Each shin of a walking robot has a window on both sides, 19 mm wide and 25 mm high, through which fitters reach the cables. It needs a removable cover that lets air through but keeps out a 12 mm test finger.

Round the window the shin has a recess 32.4 by 29.4 mm and 1 mm deep, with corners of 3.2 mm radius. Four M2.5 threads lie in it, 26 mm apart across and 24 mm apart in height, centred on the window. The cover should not stand out of the recess, though screw heads may. It carries no load but a knock. The yearly need is 120.

A flat cover in a 1 mm recess is a job for 1 mm sheet. I cut it by laser from 5052, which needs no tool, and tumble off the burrs.

The plate is 32 by 29 mm with 3 mm corners, so it drops in with 0.2 mm to spare on each side and lies flush. Four 2.9 mm holes take the M2.5 screws; their edges stay at least 1 mm inside the plate's.

For air there are seven upright slots, 1.2 by 14 mm, at a pitch of 3 mm. They end clear of the screw heads. A notch 9 mm wide and 8.5 mm high opens the lower edge as well, and is still too narrow for the 12 mm finger.

CAD program (build123d, mm):

```python
"""Shin hatch."""

import math
from build123d import *

CLEAR = {2: 2.4, 2.5: 2.9, 3: 3.4, 4: 4.5, 5: 5.5, 6: 6.6, 8: 9}
HATCH_W = 26
HATCH_H = 24
CUT = Mode.SUBTRACT
X, Y, Z = Vector(1, 0, 0), Vector(0, 1, 0), Vector(0, 0, 1)
WAYS = {"x": X, "y": Y, "z": Z}


def corners_of(w, h, u=0, v=0):
    return [(u + a * w / 2, v + b * h / 2) for a, b in ((1, 1), (-1, 1), (-1, -1), (1, -1))]


def level(axis, at):
    """The sketch plane across an axis. Its coordinates are (y, z), (x, z) or (x, y)."""
    return {"x": Plane.YZ.offset(at), "y": Plane.XZ.offset(-at), "z": Plane.XY.offset(at)}[axis]


def outline(corners, chamfer=False):
    """A face through (u, v) corners; a third number is the corner's radius, or its chamfer."""
    spots, ends = [Vector(*c[:2]) for c in corners], []
    for k, c in enumerate(corners):
        p, size = spots[k], c[2] if len(c) > 2 else 0
        a, b = (spots[k - 1] - p).normalized(), (spots[(k + 1) % len(spots)] - p).normalized()
        half = math.radians(a.get_angle(b)) / 2
        back = size if chamfer or not size else size / math.tan(half)
        crown = p + (a + b).normalized() * (size / math.sin(half) - size) if size and not chamfer else None
        ends.append((p + a * back, crown, p + b * back))
    edges = []
    for (start, crown, end), following in zip(ends, ends[1:] + ends[:1]):
        if (end - start).length > 1e-6:
            edges.append(Edge.make_three_point_arc(start, crown, end) if crown is not None else Edge.make_line(start, end))
        if (following[0] - end).length > 1e-6:
            edges.append(Edge.make_line(end, following[0]))
    return Face(Wire(edges))


def pad(w, h, r=0, u=0, v=0):
    return outline([(*c, r) for c in corners_of(w, h, u, v)])


def prism(faces, axis, start, end, mode=Mode.ADD):
    """Extrudes a sketch, or a list of them, along an axis from one level to another."""
    faces = faces if isinstance(faces, list) else [faces]
    extrude([level(axis, min(start, end)) * f for f in faces], amount=abs(end - start), dir=WAYS[axis], mode=mode)


def seat(at, out, across=None):
    """A place on a face, its z pointing out of the work: holes and their screws share it."""
    return Location(Plane(at, x_dir=across, z_dir=out))


def seats(points, axis, at, way=1):
    return [seat(level(axis, at).from_local_coords(p), WAYS[axis] * way) for p in points]


def sink(places, profile):
    tool = Solid.revolve(Plane.XZ * outline([(0, profile[0][1]), *((d / 2, z) for d, z in profile), (0, profile[-1][1])]), 360, Axis.Z)
    add([p * tool for p in places], mode=CUT)


def holes(places, d, depth, above=0):
    sink(places, [(d, above), (d, -depth)])


with BuildPart() as piece:
    prism(pad(HATCH_W + 6, HATCH_H + 5, 3), "z", 0, 1)
    prism([pad(1.2, 14, 0.59, 3 * k, 4) for k in range(-3, 4)] + [pad(9, 18, 4, 0, -15)], "z", 0, 1, CUT)
    holes(seats(corners_of(HATCH_W, HATCH_H), "z", 1), CLEAR[2.5], 1)

result = piece.part
```
